- Carries everything on a 4 N two-wheeled indoor robot. 20 a year. Warm electronics stand on it.
- Datum: centre of its top face; x along the axle, y rearward, z up.
- A cup's rolled rim, 88 mm inside and 96 mm outside, stands on z = 0.
- Gearboxes: inner faces at x = ±19.2, M3 holes at y = ±8.75, z = −25.5; stall torque 0.08 N m each. Motors enter from below and cross z = 0 at |x| 20–40, |y| < 12.2.
- Wheels turn below z = −13.
- Skid: 9 mm blade centred on x = 0, top at z = −5, M3 holes at y = 26 and 37, z = −11.
- Board holder, front face y = −17: 2.9 mm tapping screws from above at (±15.2, 7.5), from below at (±24.5, 20).
- An 11 mm wide memory card slides down behind a board leaning back 14°, whose back meets z = 0 at y = −12.2. A fingertip reaches it from below.

One piece must hold motors, skid and holder in line, so I print a round deck with everything else hanging from it. PETG stands the warmth better than PLA. Printed top face down, the cheeks, apron and rib rise without support.

The deck is 97 × 5 mm. Outside the motor openings a ring at least 4.5 mm wide remains, and the cup's rim stands on it.

Each gearbox bolts to an 8 mm cheek. Stall torque puts 0.08 / 0.0175 = 4.6 N on each screw, which is little. Hexagonal pockets 2 mm deep keep the lock nuts from turning. The holder's front screws bite into the same cheeks from above, through 2.4 mm pilots. A 2.2 mm wall joins the cheeks at the rear.

The skid bolts against the side of an 8 mm rib, and its top bears on the deck's underside.

Between the cheeks a shaft 22 mm wide and about 20 mm long admits a fingertip. A groove in its sloping front, 0.3 mm wider than the card on each side, leads the card down.

The part in build123d (millimetres):

```python
"""Base. Deck with two cheeks for the gear motors and a rib for the skid. The deck's top is z = 0."""

import math
from build123d import *

HANGING = (Align.CENTER, Align.CENTER, Align.MAX)
SIDES = (-1, 1)
EDGE = 0.5  # chamfer of bed edges and lead-ins
M3_HOLE = 3.4
TT_HOLE_X, TT_HOLE_Y = 20.5, 8.75  # M3 mounting holes
MOTOR_X = 19.2  # inner face of each gearbox
WHEEL_D = 66
AXLE_Z = WHEEL_D / 2
DECK_D, DECK_T, DECK_Z = 97, 5, 79
BRIDGE_X = 27.5  # half width of the deck between its two openings
OPENING_X, OPENING_Y, OPENING_R = 40.5, 27, 44
NOTCH_Y = 13  # half length of the motor's passage
FRONT_X, FRONT_R = 22, 42  # opening between the deck's rim and the block that carries the boards
FACE_Y, APRON_Z = -17, 65  # that block's front face, and its lower edge
CARD_WAY_Y, CARD_WAY_L = 9, 30  # behind it a finger reaches up to the memory card, whose push-push slot lets it out
CARD_PLAY = 0.3  # of the groove that leads the card
CHEEK_T, CHEEK_Y, CHEEK_Z, CHEEK_R = 8, 14.5, 48.5, 4
CHEEK_X = MOTOR_X - CHEEK_T
WEB_T, WEB_Z = 2.2, 62  # rear wall between the cheeks
NUT_POCKET, NUT_POCKET_AF = 2, 5.8  # for ISO 10511 M3
RIB_T, RIB_Y, RIB_Z = 8, 42, 62  # the skid is bolted to its side
SKID_BOLTS, SKID_BOLT_Z = (26, 37), 68
MOTOR_BOLT_Z = AXLE_Z + TT_HOLE_X
SKID_W = 9
LEAN = 14  # the boards lean back
PI_Y, PI_Z = -9.5, 90  # lower edge of the leaning board's back, its height taken from the floor like DECK_Z
CARD_SIZE = (11, 15, 0.8)
CARD_BEHIND = 0.3
POST_X = 21.5
FRONT_SCREWS = [(s * (MOTOR_X - CHEEK_T / 2), 7.5) for s in SIDES]  # from above into the cheeks
REAR_SCREWS = [(s * (POST_X + BRIDGE_X) / 2, 20) for s in SIDES]  # from below into the board holder
PILOT_D, PILOT_DEPTH = 2.4, 12.5
STACK = Plane(origin=(0, PI_Y, PI_Z), x_dir=(1, 0, 0), z_dir=(0, -math.cos(math.radians(LEAN)), math.sin(math.radians(LEAN))))
STACK_ON_DECK = Plane(origin=STACK.origin - Vector(0, 0, DECK_Z), x_dir=STACK.x_dir, z_dir=STACK.z_dir)


def card_way():
    """The shaft between the cheeks, measured from the deck's top. A fingertip slides the memory card along the groove in its sloping front."""
    with BuildPart() as way:
        with BuildSketch(STACK_ON_DECK.offset(-CARD_BEHIND - CARD_SIZE[2])):
            Rectangle(2 * CHEEK_X, 2 * CARD_WAY_L)
        extrude(amount=-CARD_WAY_L)
        with BuildSketch(STACK_ON_DECK):
            Rectangle(CARD_SIZE[0] + 2 * CARD_PLAY, 2 * CARD_WAY_L)
        extrude(amount=-CARD_WAY_L)
        split(bisect_by=Plane.XZ.offset(-CARD_WAY_Y))
    return way.part


underside = Plane.XY.offset(-DECK_T)
with BuildPart() as base:
    Cylinder(DECK_D / 2, DECK_T, align=HANGING)
    chamfer(base.edges().filter_by(GeomType.CIRCLE), EDGE)
    with BuildSketch() as openings:  # the motors rise through them
        with Locations(((BRIDGE_X + OPENING_X) / 2, 0)):
            Rectangle(OPENING_X - BRIDGE_X, 2 * OPENING_Y)
        Circle(OPENING_R, mode=Mode.INTERSECT)
        with Locations(((MOTOR_X + BRIDGE_X) / 2, 0)):
            Rectangle(BRIDGE_X - MOTOR_X, 2 * NOTCH_Y)
        fillet([v for v in openings.vertices() if v.X > MOTOR_X + 1], 2)
        mirror(about=Plane.YZ)
    extrude(amount=-DECK_T, mode=Mode.SUBTRACT)
    with BuildSketch(underside):  # cheeks
        with GridLocations(2 * MOTOR_X - CHEEK_T, 0, 2, 1):
            Rectangle(CHEEK_T, 2 * CHEEK_Y)
    extrude(amount=CHEEK_Z - DECK_Z + DECK_T)
    fillet(base.edges().filter_by(Axis.X).group_by(Axis.Z)[0], CHEEK_R)
    with Locations((0, CHEEK_Y, -DECK_T)):
        Box(2 * CHEEK_X, WEB_T, DECK_Z - DECK_T - WEB_Z, align=(Align.CENTER, Align.MAX, Align.MAX))
    with Locations((0, FACE_Y, -DECK_T)):  # apron
        Box(2 * BRIDGE_X, -NOTCH_Y - FACE_Y, DECK_Z - DECK_T - APRON_Z, align=(Align.CENTER, Align.MIN, Align.MAX))
    with BuildSketch() as front:
        with Locations((0, FACE_Y)):
            Rectangle(2 * FRONT_X, FRONT_R, align=(Align.CENTER, Align.MAX))
        Circle(FRONT_R, mode=Mode.INTERSECT)
        fillet([v for v in front.vertices() if v.Y < FACE_Y - 1], 3)
    extrude(amount=-DECK_T, mode=Mode.SUBTRACT)
    add(card_way(), mode=Mode.SUBTRACT)
    with BuildSketch(Plane.XZ.offset(-CHEEK_Y)) as rib:
        with Locations((-SKID_W / 2, -DECK_T)):
            Rectangle(RIB_T, DECK_Z - DECK_T - RIB_Z, align=(Align.MAX, Align.MAX))
        chamfer(rib.vertices().group_by(Axis.Y)[0], EDGE)
    extrude(amount=CHEEK_Y - RIB_Y)
    skid_bolts = [(y, SKID_BOLT_Z - DECK_Z) for y in SKID_BOLTS]
    motor_bolts = [(s * TT_HOLE_Y, MOTOR_BOLT_Z - DECK_Z) for s in SIDES]
    with BuildSketch(Plane.YZ):
        with Locations(*motor_bolts, *skid_bolts):
            Circle(M3_HOLE / 2)
    extrude(amount=MOTOR_X, both=True, mode=Mode.SUBTRACT)
    with BuildSketch(Plane.YZ):
        with Locations(*motor_bolts):
            RegularPolygon(NUT_POCKET_AF / 2, 6, major_radius=False, rotation=30)
    extrude(amount=CHEEK_X + NUT_POCKET, both=True, mode=Mode.SUBTRACT)
    with BuildSketch(Plane.YZ.offset(-SKID_W / 2 - RIB_T)):
        with Locations(*skid_bolts):
            RegularPolygon(NUT_POCKET_AF / 2, 6, major_radius=False, rotation=30)
    extrude(amount=NUT_POCKET, mode=Mode.SUBTRACT)
    with Locations(*REAR_SCREWS):
        Cylinder(M3_HOLE / 2, DECK_T, align=HANGING, mode=Mode.SUBTRACT)
    with Locations(*FRONT_SCREWS):
        Cylinder(PILOT_D / 2, PILOT_DEPTH, align=HANGING, mode=Mode.SUBTRACT)
        Cone(PILOT_D / 2, PILOT_D / 2 + EDGE, EDGE, align=HANGING, mode=Mode.SUBTRACT)

result = base.part
```
